- Job: grip and soften the tread of a walking and running robot on hall and laboratory floors.
- Datum: the point under the ankle on the foot plate's flat underside; X forward, Y left.
- Foot plate: from X = −72 to 161, 84 mm wide at the forefoot, 56 mm near X = 10. The piece is fixed to it after the plate's screws are in.
- Screw heads, flush with the plate: four of 13.4 mm diameter at X = −28 and 12, Y = ±13; three of 6.7 mm at (70, 0) and (128, ±18). They must stay within reach of a key.
- Shoe: its lower edge ends just above this piece, from X = −76 to 175, 106 mm wide at the forefoot.
- Room: at most 6 mm below the plate.
- Load: up to 1,430 N near the toe. It wears and is replaced.
- 200 a year.

A wearing part should be cheap to replace, so I keep it flat: 5 mm rubber sheet, laser-cut and bonded on. A moulded tread would need a mould for 200 pieces a year, and a flat sheet needs none.

The outline runs from X = −79 to 179 and is 110 mm wide at the forefoot. It reaches past the shoe at heel and toe, so that the rubber meets a kerb or door frame first. Along the sides of the forefoot the shoe stands out by up to 2 mm. Near the ankle it narrows to 74 mm. Past the plate's rim the rubber has no metal above it, and I don't count that strip for balance or push-off.

Seven round holes leave the screws open. The large ones are 15 mm and the small ones 7.5 mm, a little wider than the heads. The ankle and the shoe can then be tightened or taken off without peeling the sole.

The model, in build123d:

```python
"""Sole. The origin is on the ankle's axis, 57 mm above the brief's datum: the plate's underside is at Z = -57, the tread at Z = -62."""

import math
from build123d import *

ANKLE_HEIGHT = 62
X, Y, Z = (1, 0, 0), (0, 1, 0), (0, 0, 1)
SKETCH = {X: Plane.YZ, Y: Plane.XZ, Z: Plane.XY}  # the plane square to each axis


def outline(*wheels):
    """The face inside a band laid anticlockwise round wheels (u, v, r); r = 0 is a corner, r < 0 a hollow bend."""
    if len(wheels) == 1:
        return Face(Wire.make_circle(wheels[0][2], Plane((*wheels[0][:2], 0))))
    runs, edges = [], []
    for (u, v, r), (p, q, s) in zip(wheels, wheels[1:] + wheels[:1]):
        lean = math.atan2(q - v, p - u) - math.acos((r - s) / math.hypot(p - u, q - v))
        out = Vector(math.cos(lean), math.sin(lean))
        runs.append((Vector(u, v) + out * r, Vector(p, q) + out * s))
    for (a, b), (c, _) in zip(runs, runs[1:] + runs[:1]):
        edges.append(Edge.make_line(a, b))
        if (c - b).length > 1e-6:
            edges.append(Edge.make_tangent_arc(b, b - a, c))
    return Face(Wire(edges))


def sketch(axis, at):
    """The sketch plane square to an axis, at that coordinate."""
    return SKETCH[axis].offset(-at if axis == Y else at)


SOLE_TOP = 5 - ANKLE_HEIGHT


def plate(wheels, axis, start, end, mode=Mode.ADD):
    """Extrudes an outline, in the piece that is being built, between two coordinates along an axis."""
    extrude(sketch(axis, start) * outline(*wheels), end - start, axis, mode=mode)


def pocket(wheels, axis, start, end):
    plate(wheels, axis, start, end, Mode.SUBTRACT)


BLOCK_SCREWS, SHOE_SCREWS = [(x, y) for x in (-28, 12) for y in (-13, 13)], [(70, 0), (128, -18), (128, 18)]
SOLE_OUTLINE = [(-44, 0, 35), (2, -137, -100), (118, -2, 53), (134, 0, 45), (118, 2, 53), (2, 137, -100)]

with BuildPart() as sole:
    plate(SOLE_OUTLINE, Z, -ANKLE_HEIGHT, SOLE_TOP)
    for spots, m in ((BLOCK_SCREWS, 6), (SHOE_SCREWS, 3)):  # the screws come out through it
        for x, y in spots:
            pocket([(x, y, 1.25 * m)], Z, -ANKLE_HEIGHT, SOLE_TOP)

result = sole.part
```
